- **Purpose:** two of these pull a tapped insert against the end wall of an aluminium collar, clamping a soft gripper finger. They come out whenever a finger is changed.
- **Datum:** the collar's outer end face.
- **Collar:** 4.5 mm hole through a 3 mm wall. The head stands in a bay 10.5 mm wide, in a pad 1.5 mm high.
- **Insert:** M4 × 0.7 thread, starting 3 mm below the datum and 11 mm deep.
- **Seal:** the hole opens into the finger's air space, at −0.8 to 1.2 bar. A silicone O-ring, 6 mm bore and 1.5 mm cord, lies on the end face and needs 20% squeeze.
- **Tool:** 6 mm hexagon socket, preset to 1.5 N·m.
- **Surroundings:** food, pressure washing with neutral cleaners.
- **Quantity:** 2,000 a year.

A stock M4 hexagon is 7 mm across flats and would crush the O-ring by torque, so this screw is a special. It is turned from stainless 304 bar, then its hexagon is milled.

Under the flange, a shoulder of 6.2 mm seats on the collar and fixes a 1.2 mm gap, which squeezes the 1.5 mm cord by 20%. It also stretches the 6 mm ring slightly, so the ring stays on when the screw comes out.

At 1.5 N·m the preload is 1.5 / (0.2 × 0.004) = 1,875 N. The shoulder bears on 14.3 mm² outside the hole, or 131 MPa, which the aluminium stands. In the thread, 1,875 / 8.78 mm² = 214 MPa before torsion. Annealed 304 would yield, so the bar is cold drawn.

The 9 mm flange is 0.8 mm thick and clears the bay. The hexagon starts 2 mm above the seat, clear of the pad, and is 4.5 mm high. A 12 mm shank puts 9 mm in the insert.

CAD program (FreeCAD, mm):

```python
"""Clamp screw."""

import math
import FreeCAD as App
import Part
from FreeCAD import Vector

BREAK = 0.3
HEX_AF, HEX_H, HEX_BEVEL = 6, 4.5, 30
FLANGE_D, FLANGE_H = 9, 0.8
SEAL_GAP = 1.2
SHOULDER_D = 6.2  # bears 1.85 kN of preload at 130 MPa, and stretches the seal so that it stays on
THREAD_D = 4
SCREW_LENGTH = 12
SCREW_POINT = 0.5
NECK_R = 0.2


def neck(x, z):
    """Fillet from the upright at x to the underside at z."""
    mid = NECK_R * (1 - math.sqrt(0.5))
    return Part.Arc(Vector(x, 0, z - NECK_R), Vector(x + mid, 0, z - mid), Vector(x + NECK_R, 0, z)).toShape()


flange_top, corner = SEAL_GAP + FLANGE_H, HEX_AF / 2 / math.cos(math.pi / 6)
top = flange_top + HEX_H

# Shank, shoulder and flange
profile = Part.Wire([
    Part.makePolygon([
        Vector(0, 0, flange_top),
        Vector(0, 0, -SCREW_LENGTH),
        Vector(THREAD_D / 2 - SCREW_POINT, 0, -SCREW_LENGTH),
        Vector(THREAD_D / 2, 0, SCREW_POINT - SCREW_LENGTH),
        Vector(THREAD_D / 2, 0, -NECK_R),
    ]),
    neck(THREAD_D / 2, 0),
    Part.makePolygon([
        Vector(THREAD_D / 2 + NECK_R, 0, 0),
        Vector(SHOULDER_D / 2, 0, 0),
        Vector(SHOULDER_D / 2, 0, SEAL_GAP - NECK_R),
    ]),
    neck(SHOULDER_D / 2, SEAL_GAP),
    Part.makePolygon([
        Vector(SHOULDER_D / 2 + NECK_R, 0, SEAL_GAP),
        Vector(FLANGE_D / 2, 0, SEAL_GAP),
        Vector(FLANGE_D / 2, 0, flange_top),
        Vector(0, 0, flange_top),
    ]),
])
screw = Part.Face(profile).revolve(Vector(0, 0, 0), Vector(0, 0, 1), 360)

# Hexagon with bevelled corners
hexagon = Part.makePolygon([
    Vector(corner * math.cos(math.radians(60 * i)), corner * math.sin(math.radians(60 * i)), flange_top)
    for i in range(6)
] + [Vector(corner, 0, flange_top)])
screw = screw.fuse(Part.Face(hexagon).extrude(Vector(0, 0, HEX_H))).removeSplitter()
inner = HEX_AF / 2 - BREAK
bevel = Part.makePolygon([
    Vector(inner, 0, top),
    Vector(inner + 1, 0, top - math.tan(math.radians(HEX_BEVEL))),
    Vector(inner + 1, 0, top),
    Vector(inner, 0, top),
])
screw = screw.cut(Part.Face(bevel).revolve(Vector(0, 0, 0), Vector(0, 0, 1), 360))

result = screw
Part.show(result)
```
